Behind a hollow robot reducer hangs a frameless motor that needs a case. Depths are measured rearward from the reducer's rear face.

- Reducer: centring spigot Ø90 × 2.5; six M4 threads, 9 deep, on Ø105.
- Stator Ø90, 22 long, to be bonded with its rear end at 32.5. Its windings are Ø83.2 and stand out 5 more at each end; keep 2 mm of air round them.
- Rear ball bearing 35 × 47 × 7, from depth 43.5. Its outer ring must float, as the reducer alone locates the shaft.
- Brake, Ø94, behind the bearing: spigot Ø47 × 2.5, three M3 screws on Ø76 that reach 5.5 into the case.
- A plug socket with a Ø7 stem stands on the outside, 6.8 high. The stem is at depth 39.5, in line with a brake screw and midway between two of the reducer's.
- The whole drive slides through a Ø115 bore.
- Reaction up to about 7 N m; motor heat must get out.
- Two to a robot, 2,000 a year.

Stator, bearing and brake all have to run true to the reducer, so the case is one turned cup whose bores step down from the mouth. 6061 turns well and carries the stator's heat to the reducer.

The Ø90 bore takes the reducer's spigot and the stator alike and ends in a 1 mm shoulder at 32.5. Behind it the bore is Ø88, which keeps 2.4 mm round the windings. The Ø47 seat runs right through the 10 mm floor. The bearing can float in it, and the brake's spigot enters the last 3 mm, so both share one centre.

Outside, the cup is Ø96. Its 3 mm wall is ample for 7 N m, and the socket on it reaches radius 54.8, inside the 57.5 of the bore. Only the 5 mm flange is wider, at Ø114, for the six M4 screws. Three M3 threads in the rear face hold the brake, and a radial hole takes the socket's stem.

The model, in CadQuery:

```python
"""Large motor housing. Centres on the reducer's spigot, and holds the stator and the rear bearing. Its mouth lies on the reducer's rear face, at z = -32.5, and its rear looks to -Z."""

import cadquery as cq

PITCH = {2.5: 0.45, 3: 0.5, 4: 0.7, 5: 0.8, 6: 1, 8: 1.25, 10: 1.5}
CLEAR = {2.5: 2.7, 3: 3.4, 4: 4.5, 5: 5.5, 6: 6.6, 8: 9, 10: 12}
LEAD_IN = 0.5
body, depth = 115, 32.5
rear_pcd, rear_m = 105, 4
stator, stack_z = 90, -65
cup, cup_flange, floor_z, bearing = 96, 5, -76, 47
brake_pcd = 76
MOTOR_SCREWS = 6
BRAKE_SCREWS = 3
CUP_FLOOR = 10
STATOR_SHOULDER = 1
BRAKE_THREAD = 6.5
SOCKET_STEM = 7
SOCKET_Z = 4


def tap_drill_depth(m, depth):
    return depth + 3 * PITCH[m]


def tapped(at, m, depth):
    """A tapped hole that rises from at: the thread at its major diameter, and the drill's hole beyond it."""
    r, floor = (m - PITCH[m]) / 2, tap_drill_depth(m, depth)
    return (
        cq.Workplane("XZ", origin=at)
        .polyline([(0, 0), (m / 2, 0), (m / 2, depth), (r, depth), (r, floor), (0, floor + 0.6 * r)])
        .close()
        .revolve(360, (0, 0, 0), (0, 1, 0))
    )


mouth, end = -depth, floor_z - CUP_FLOOR

housing = (
    cq.Workplane("XY", origin=(0, 0, mouth))
    .circle(cup / 2)
    .extrude(end - mouth)
    .union(cq.Workplane("XY", origin=(0, 0, mouth)).circle((body - 1) / 2).extrude(-cup_flange))
)

# Each step from the mouth; the bearing's seat runs through, and centres the brake too.
housing = (
    housing
    .faces(">Z").workplane(origin=(0, 0, mouth)).hole(stator, mouth - stack_z)
    .faces(">Z").workplane(origin=(0, 0, mouth)).hole(stator - 2 * STATOR_SHOULDER, mouth - floor_z)
    .faces(">Z").workplane(origin=(0, 0, mouth)).hole(bearing)
)

# Lead-ins of the stator's bore and the bearing's seat
housing = housing.faces(">Z").edges(cq.selectors.RadiusNthSelector(0)).chamfer(LEAD_IN)
housing = housing.faces("<Z").edges(cq.selectors.RadiusNthSelector(0)).chamfer(LEAD_IN)

# Motor screws, through the flange
housing = (
    housing.faces(">Z").workplane(origin=(0, 0, mouth))
    .polarArray(rear_pcd / 2, 30, 360, MOTOR_SCREWS)
    .hole(CLEAR[rear_m], cup_flange)
)

# Brake screws, in the rear face
brake_hole = tapped((brake_pcd / 2, 0, end), 3, BRAKE_THREAD)
for k in range(BRAKE_SCREWS):
    housing = housing.cut(brake_hole.rotate((0, 0, 0), (0, 0, 1), 360 * k / BRAKE_SCREWS))

# Socket, through the side of the cup
socket = (
    cq.Workplane("YZ", origin=(cup / 2 + 1, 0, floor_z + SOCKET_Z))
    .circle(SOCKET_STEM / 2)
    .extrude(-((cup - stator) / 2 + 3 + 1))
)
housing = housing.cut(socket)

result = housing
```
